This ring closes the output side of a robot joint and holds the bearing that carries the arm. Depths are from the housing's front face.

- Housing: a recess 75.4 mm in diameter and 6.1 mm deep, then a 70 mm bore. A 2 mm O-ring lies on the recess's floor.
- Crossed roller bearing 30 × 55 × 10, its rear face at 14.5 mm against a spacer ring. Its outer ring must be clamped, even if it is slightly narrow.
- Shaft seal 35 × 45 × 4 in front of the bearing.
- Sixteen M3 screws on a 62 mm circle run through to threads deep in the housing, each tightened to about 3.5 kN. Their holes lie inside the O-ring, so sealant goes under their heads.
- The output flange turns 1 mm in front of the face, so nothing may stand proud.
- Tilting moment about 120 N m in an emergency stop. Dust and splashes outside, grease inside.
- 360 pieces a year.

Sixteen small screw heads decide the material. Each presses 3.5 kN on about 14.7 mm², or 240 MPa. That is close to the yield of 6061 and about half that of 7075, so I turn the cap from 7075-T6.

A 75.2 mm collar, 4.5 mm thick, fills the recess flush and leaves 1.6 mm for the O-ring, a squeeze of 20%. Behind it a 69.98 mm pilot centres the cap in the housing. The bearing's seat is 55 mm across and ends at 14.2 mm, 0.3 mm short of the spacer, so the screws always clamp the bearing's ring and never the cap itself. The seal sits in a 45 mm bore through the collar.

The heads are sunk 4.3 mm, over the pilot's wall. Since the pilot ends free, their force passes inward through the collar onto the bearing's ring. An emergency stop adds 4 × 120 / (16 × 0.062) = 484 N to the most loaded screw, well below its preload.

CAD program (build123d, mm):

```python
"""Large bearing cap."""

import math
from collections import namedtuple
from functools import cache
from types import SimpleNamespace as Sizes
from build123d import *

SEAM_GAP = 0.5  # between a socket's lip and the housing that turns in front of it
FIT = 0.02
GASKET_FITTED = 1
CAP_RIM = 3
CLAMP_GAP = 0.3  # hub, bearing cap and motor shaft stop short, so that their screws clamp even the narrowest rings of the bearings
WAVE_FITTED = 0.7
BOARD = 1.6
WIRE = 1.5
WIRE_BEND = 4.6
LARGE = Sizes(
    name="Large", d=86, length=102, port_z=46, port_d=83, port_x=60, blend=4, band_d=84.5, band_gap=1.4, cap_skin=1.5,
    lip=9.5, groove_d=80, socket_d=73, cavity_d=66, floor_x=42.5, way_x=36.5, way_w=12, way_z=62, coupling=(3, 8), key=(4, 8),
    seal=(35, 45, 4), cross=(30, 55, 10), cross_z=4.5, collar_d=75.2, cord=2,  # output bearing and seals
    gear_d=70, gear_pcd=62, gear_n=16, gear_screw=(3, 45), gear_sunk=4.3, spline_w=7.5, pitch_d=50.8,  # size 20 gear
    boss_z=16, boss_d=32, boss_t=3, cup=21.3, hub_pcd=24, hub_n=8, hub_screw=(3, 30), pins=4, pin=(3, 16), nut_t=5,  # its flexspline
    cam_pcd=23.5, cam_screw=(3, 8), cam_web=3, tube=(15, 1), nose=(13.4, 2.2), shaft_bore=17, tube_seal=(15, 20, 3), waves=6,
    ball=(30, 37, 4), tube_ball=(15, 21, 4), stator=(70, 51, 10), stack_z=59, winding=5, rim=2, rotor_bore=40,  # motor
    plate_z=75, plate_t=4, chamber_d=82, post_pcd=75.5, post_m=3, post_af=5.5, lead_r=30,
    brake=(62, 9.5), brake_pcd=54, brake_screw=(3, 10), flats=27.5, ring_seat=26, ring_d=42, board_z=92,
    socket=(16, 10), amps=20, power_wire=2.2, wire_bend=6.7,
    rated=52, peak=80)
SMALL = Sizes(
    name="Small", d=58, length=72, port_z=31, port_d=55, port_x=39.5, blend=3, band_d=56.5, band_gap=0.5, cap_skin=1.2,
    lip=7, groove_d=53, socket_d=48, cavity_d=44, floor_x=28, way_x=23.5, way_w=8, way_z=40, coupling=(2, 6), key=(2.5, 6),
    seal=(24, 32, 4), cross=(20, 36, 8), cross_z=3.5, collar_d=54, cord=1.5,  # output bearing and seals
    gear_d=50, gear_pcd=44, gear_n=8, gear_screw=(2.5, 25), gear_sunk=3.3, spline_w=4.5, pitch_d=35.6,  # flat size 14 gear
    boss_z=13.5, boss_d=23, boss_t=1.5, cup=6.5, hub_pcd=15, hub_n=6, hub_screw=(2.5, 20), pins=3, pin=(2, 12), nut_t=3.5,  # its flexspline
    cam_pcd=15, cam_screw=(2, 6), cam_web=2.5, tube=(9, 0.5), nose=(8.4, 1.1), shaft_bore=10, tube_seal=(9, 13, 3), waves=4,
    ball=(20, 27, 4), tube_ball=(9, 14, 4.5), stator=(44, 31, 8), stack_z=35.5, winding=3.5, rim=1.4, rotor_bore=22,  # motor
    plate_z=47.5, plate_t=3.5, chamber_d=54, post_pcd=49, post_m=2, post_af=4, lead_r=19.5,
    brake=(42, 8.5), brake_pcd=36.5, brake_screw=(2, 10), flats=18, ring_seat=17, ring_d=28, board_z=63,
    socket=(12, 7), amps=10, power_wire=WIRE, wire_bend=WIRE_BEND,
    rated=5.4, peak=19)
for s in (LARGE, SMALL):
    s.body = s.length - CAP_RIM - GASKET_FITTED  # the housing's rear face
    s.cross_top = s.cross_z + s.cross[2]
    s.hub_end = s.cross_top - 1.5
    s.hub_face = s.hub_end - CLAMP_GAP
    s.spline_z = s.boss_z + s.cup
    s.bulkhead = s.spline_z + s.spline_w
    s.nut_z = s.boss_z + s.boss_t
    s.pin_z = s.nut_z + s.nut_t - s.pin[1]
    s.shaft_z = s.bulkhead + CLAMP_GAP
    s.front_ball = s.bulkhead + 1.7
    s.room_z = s.stack_z - s.winding - 0.7
    s.plate_top = s.plate_z + s.plate_t
    s.rear_ball = s.plate_top - 1 - WAVE_FITTED - s.ball[2]
    s.shaft_end = s.board_z - 3
    s.tube_ball_z = s.shaft_end - s.tube_ball[2]
    s.tube_seal_z = s.tube_ball_z - s.tube_seal[2]
    s.board_top = s.board_z + BOARD
    s.ring_top = s.shaft_end + 1.7
    s.tube_from, s.tube_to = 1.5 - s.lip, s.ring_top + s.nose[1]
    s.band_bore = round(0.978 * s.groove_d, 1)  # the band is stretched into its groove
    s.coupling_z = -(s.lip + SEAM_GAP) / 2
CLEAR = {2: 2.4, 2.5: 2.9, 3: 3.4, 4: 4.5, 5: 5.5, 6: 6.6, 8: 9}
CAP_HEAD = {2: 3.8, 2.5: 4.5, 3: 5.5, 4: 7, 5: 8.5, 6: 10}  # ISO 4762
UP = (0, 0, 1)
Bore = namedtuple("Bore", "at along d depth tap thread pitch through sink well reamed", defaults=(0, 0, 0, False, 0, None, False))


def path(points):
    """A closed outline as (from, to, radius) pieces; a positive radius turns left. A point's third number chamfers that corner, or, if negative, rounds it."""
    cut = []
    for before, here, after in zip(points[-1:] + points[:-1], points, points[1:] + points[:1]):
        p, size = Vector(here[:2]), here[2] if len(here) > 2 else 0
        back, on = (Vector(before[:2]) - p).normalized(), (Vector(after[:2]) - p).normalized()
        reach = size if size >= 0 else -size / math.tan(math.radians(back.get_angle(on)) / 2)
        cut.append((tuple(p + back * reach)[:2], tuple(p + on * reach)[:2], math.copysign(size, on.cross(back).Z) if size < 0 else 0))
    pieces = [piece for k, (a, b, r) in enumerate(cut) for piece in ((a, b, r), (b, cut[(k + 1) % len(cut)][0], 0))]
    return [piece for piece in pieces if math.dist(piece[0], piece[1]) > 1e-6]


def sketch(points, plane=Plane.XZ):
    with BuildSketch(plane) as drawn:
        with BuildLine():
            for a, b, r in path(points):
                RadiusArc(a, b, -r) if r else Line(a, b)
        make_face()
    return drawn.sketch


def polar(r, angle, z=0):
    return (r * math.cos(math.radians(angle)), r * math.sin(math.radians(angle)), z)


def circle(pcd, angles, z, start=0):
    """Points on a pitch circle: at the given angles, or so many evenly spaced."""
    return [polar(pcd / 2, a, z) for a in (angles if isinstance(angles, tuple) else [start + 360 * k / angles for k in range(angles)])]


def counterbored(at, along, m, depth, sunk):
    return Bore(at, along, CLEAR[m], depth, well=(CAP_HEAD[m] + 0.3, sunk))


@cache
def cutter(hole):
    """What drill, tap and countersink take out, from z = 0 downward."""
    r = hole.d / 2
    mouth = ([(hole.sink / 2, 0), (r, r - hole.sink / 2)] if hole.sink else
             [(hole.well[0] / 2, 0), (hole.well[0] / 2, -hole.well[1]), (r, -hole.well[1])] if hole.well else
             [(hole.tap / 2, 0), (hole.tap / 2, -hole.thread), (r, -hole.thread)] if hole.tap else [(r, 0)])
    with BuildPart() as tool:
        revolve(sketch([(0, 0.5), (mouth[0][0], 0.5), *mouth, (r, -hole.depth), (0, -hole.depth - 0.6 * r)]), Axis.Z)
    return tool.part


def mouth(hole, sunk=0.0):
    """The place of a screw in a hole, its head so far in."""
    return Plane(Vector(hole.at) + Vector(hole.along) * sunk, z_dir=-Vector(hole.along)).location


def drill(holes):
    add([cutter(hole._replace(at=None, along=None)).moved(mouth(hole)) for hole in holes], mode=Mode.SUBTRACT)


def bearing_cap_profile(s):
    seal, collar, pilot, seat, end = s.seal[1] / 2, s.collar_d / 2, (s.gear_d - FIT) / 2, s.cross[1] / 2, s.cross_top - CLAMP_GAP
    return [(seal, 0, 0.3), (collar, 0, 0.3), (collar, s.cross_z, 0.2), (pilot, s.cross_z), (pilot, end, 0.4), (seat, end, 0.4), (seat, s.cross_z), (seal, s.cross_z)]


def bearing_cap_holes(s):
    return [counterbored(p, UP, s.gear_screw[0], s.cross_top, s.gear_sunk) for p in circle(s.gear_pcd, s.gear_n, 0)]


profile = bearing_cap_profile(LARGE)
holes = bearing_cap_holes(LARGE)

with BuildPart() as piece:
    revolve(sketch(profile), Axis.Z)
    if holes:
        drill(holes)

result = piece.part
```
